Design the piece that holds both fixed pivots of a 227 kg toggle clamp. Its datum is the seat it stands on, midway between the rear pair of M6 bolts; the bolts are 32 mm apart across and the front pair is 19 mm ahead. The arm pivot is 40.5 mm up and 6 mm behind: a 6 mm pin held by this part, carrying a 6.4 mm long bush. The lever pivot is 14.5 mm up and 16.4 mm ahead: an 8.88 mm bush turns in this part, between lever plates 12.2 mm apart. Locked, the lever pulls up with 5.93 kN and the arm presses down with 3.7 kN. A link in the same planes as this part swings its foot, 7 mm in radius, on a 17.8 mm circle about the arm pivot, from level ahead to overhead. At its seat this part may be 45 mm wide: that is the flat of the bracket it stands on, between bends of 2 mm inside radius. Yearly need: 10,000, for oily workshops.

Two walls must stay parallel and carry pivots that line up, so I fold both from one 2.5 mm blank, joined by a fold at the rear, and ream the holes through both walls afterwards. The gap is 6.8 mm, 0.2 mm a side over the bush. The outside measures 11.8 mm, again 0.2 mm a side inside the lever plates.

The lever's bush bears on 9 mm × 5 mm of wall: 5,930 / 45 = 132 MPa. That and the tight bends call for S355 in a cold-forming grade, carbonitrided after reaming and then zinc plated.

Round the arm pivot the walls shrink to a 7 mm radius, and a saddle ahead of it lets the link's foot come down. A flange turns outward from each wall to 44.6 mm overall, with 6.6 mm holes. It runs 10 mm behind the bolts and 10.5 mm ahead. The width leaves 0.2 mm a side inside the seat's 45 mm flat. At 45.6 mm, each outer edge would lie 0.3 mm over the bracket's bend, which would hold it about 0.02 mm off the flat.

CAD program (build123d, mm):

```python
"""Base. Two walls that carry the pivots, folded from one blank, each with a bolting flange.

x is up, y across and z ahead. x = 0 is the underside of the 2.5 mm bracket that the base stands on,
so the brief's datum, on the seat midway between the rear bolts, is at x = 2.5, y = 0, z = 22.
"""

import math
from build123d import *

THIN = 2.5  # sheet of bracket, base and link
THIN_BEND = 2  # inside radius
BOLT_REAR = 22
BOLT_ALONG = 19
BOLT_ACROSS = 32
BOLT_HOLE = 6.6
BOLTS = [(side * BOLT_ACROSS / 2, z) for z in (BOLT_REAR, BOLT_REAR + BOLT_ALONG) for side in (-1, 1)]
ARM_PIVOT = (43, 16)
LEVER_PIVOT = (17, 38.4)
BUSH_HOLE, PIN_HOLE = 9, 6  # both reamed H7
BASE_GAP = 6.8  # between its walls, and between the link's plates
BASE_BACK = -1
FOLD_LOW = 16.5  # lower edge of the fold that joins the walls
FOLD_HIGH = 36.5
BASE_HEEL = (13.5, 8)  # where the walls turn down to the flanges
BASE_SHOULDER = 27  # height of the walls' front corner
BASE_SADDLE = (35, 28)  # hollow under the link
BASE_EYE_R = 7
FLANGE_W = 44.6  # stays on the bracket's flat, 45 between its bends
FLANGE_BEHIND, FLANGE_BEFORE = 10, 10.5  # the bolts


def sin(angle):
    return math.sin(math.radians(angle))


def cos(angle):
    return math.cos(math.radians(angle))


def tan(angle):
    return math.tan(math.radians(angle))


def polar(start, length, angle):
    return start[0] + length * cos(angle), start[1] + length * sin(angle)


def heading(a, b):
    return math.degrees(math.atan2(b[1] - a[1], b[0] - a[0]))


def outline(corners, plane=Plane.XZ):
    """A sketch through corners (u, v), or (u, v, radius) where they are rounded."""
    runs = []
    for before, corner, after in zip(corners[-1:] + corners[:-1], corners, corners[1:] + corners[:1]):
        radius = corner[2] if len(corner) > 2 else 0
        way = heading(before, corner)
        turn = (heading(corner, after) - way + 180) % 360 - 180
        reach = radius * tan(abs(turn) / 2)
        runs.append((polar(corner, -reach, way), polar(corner, reach, way + turn), -math.copysign(radius, turn)))
    with BuildSketch(plane) as sketch:
        with BuildLine():
            for (start, end, radius), following in zip(runs, runs[1:] + runs[:1]):
                if radius:
                    RadiusArc(start, end, radius)
                if math.dist(end, following[0]) > 1e-6:
                    Line(end, following[0])
        make_face()
    return sketch.sketch


def eye(centre, radius, start, end):
    """Corners whose roundings join to one arc about centre, between two directions."""
    count = math.ceil(abs(end - start) / 100)
    step = (end - start) / count
    return [(*polar(centre, radius / cos(step / 2), start + (k + 0.5) * step), radius) for k in range(count)]


def touching(point, centre, radius, side):
    """The direction from centre to where a line from point touches the circle."""
    return heading(centre, point) + side * math.degrees(math.acos(radius / math.dist(point[:2], centre)))


def bent(path, thickness):
    """The section of a sheet whose middle follows path; each bend is (u, v, inside radius)."""
    ways = [heading(a, b) for a, b in zip(path, path[1:])]
    sides = {1: [], -1: []}
    for point, way, onward in zip(path, ways[:1] + ways, ways + ways[-1:]):
        turn = (onward - way + 180) % 360 - 180
        for side, corners in sides.items():
            radius = point[2] + thickness * (side * turn < 0) if len(point) > 2 else 0
            corners.append((*polar(point, side * thickness / 2 / cos(turn / 2), way + turn / 2 + 90), radius))
    return sides[1] + sides[-1][::-1]


WALL_Y = (BASE_GAP + THIN) / 2
FLANGE_REAR, FLANGE_FRONT = BOLT_REAR - FLANGE_BEHIND, BOLT_REAR + BOLT_ALONG + FLANGE_BEFORE
FLANGE_ROOT = 2 * THIN + THIN_BEND  # height at which the bend ends
FOLD_ROOT = BASE_BACK + THIN + THIN_BEND
WALL_REAR = (FOLD_HIGH, FOLD_ROOT + 2, 3)
WALL = [(FLANGE_ROOT, FLANGE_FRONT), (BASE_SHOULDER, FLANGE_FRONT, 8), (*BASE_SADDLE, 8),
        *eye(ARM_PIVOT, BASE_EYE_R, touching(BASE_SADDLE, ARM_PIVOT, BASE_EYE_R, -1), touching(WALL_REAR, ARM_PIVOT, BASE_EYE_R, 1)),
        WALL_REAR, (FOLD_HIGH, BASE_BACK), (FOLD_LOW, BASE_BACK), (FOLD_LOW, FOLD_ROOT + 1, 2), (*BASE_HEEL, 6), (FLANGE_ROOT + 2, FLANGE_REAR, 3), (FLANGE_ROOT, FLANGE_REAR)]
FOLD_PATH = [(-WALL_Y, FLANGE_FRONT), (-WALL_Y, BASE_BACK + THIN / 2, THIN_BEND), (WALL_Y, BASE_BACK + THIN / 2, THIN_BEND), (WALL_Y, FLANGE_FRONT)]
FLANGE_PATH = [(FLANGE_ROOT + 1, WALL_Y), (1.5 * THIN, WALL_Y, THIN_BEND), (1.5 * THIN, FLANGE_W / 2)]
FLANGE_R = 3

with BuildPart() as flange:
    extrude(outline(bent(FLANGE_PATH, THIN), Plane.XY), FLANGE_FRONT)
    plan = [(0, FLANGE_REAR), (FLANGE_W / 2, FLANGE_REAR, FLANGE_R), (FLANGE_W / 2, FLANGE_FRONT, FLANGE_R), (0, FLANGE_FRONT)]
    extrude(outline(plan, Plane.YZ), FLANGE_ROOT, both=True, mode=Mode.INTERSECT)
with BuildPart() as base:
    extrude(outline(bent(FOLD_PATH, THIN), Plane.YZ), 2 * ARM_PIVOT[0], both=True)
    extrude(outline(WALL), FLANGE_W, both=True, mode=Mode.INTERSECT)
    add(flange.part)
    mirror(flange.part, Plane.XZ)
    with Locations(Plane.YZ), Locations(*BOLTS):
        Hole(BOLT_HOLE / 2)
    with Locations(Plane.XZ):
        with Locations(ARM_PIVOT):
            Hole(PIN_HOLE / 2)
        with Locations(LEVER_PIVOT):
            Hole(BUSH_HOLE / 2)

result = base.part
```
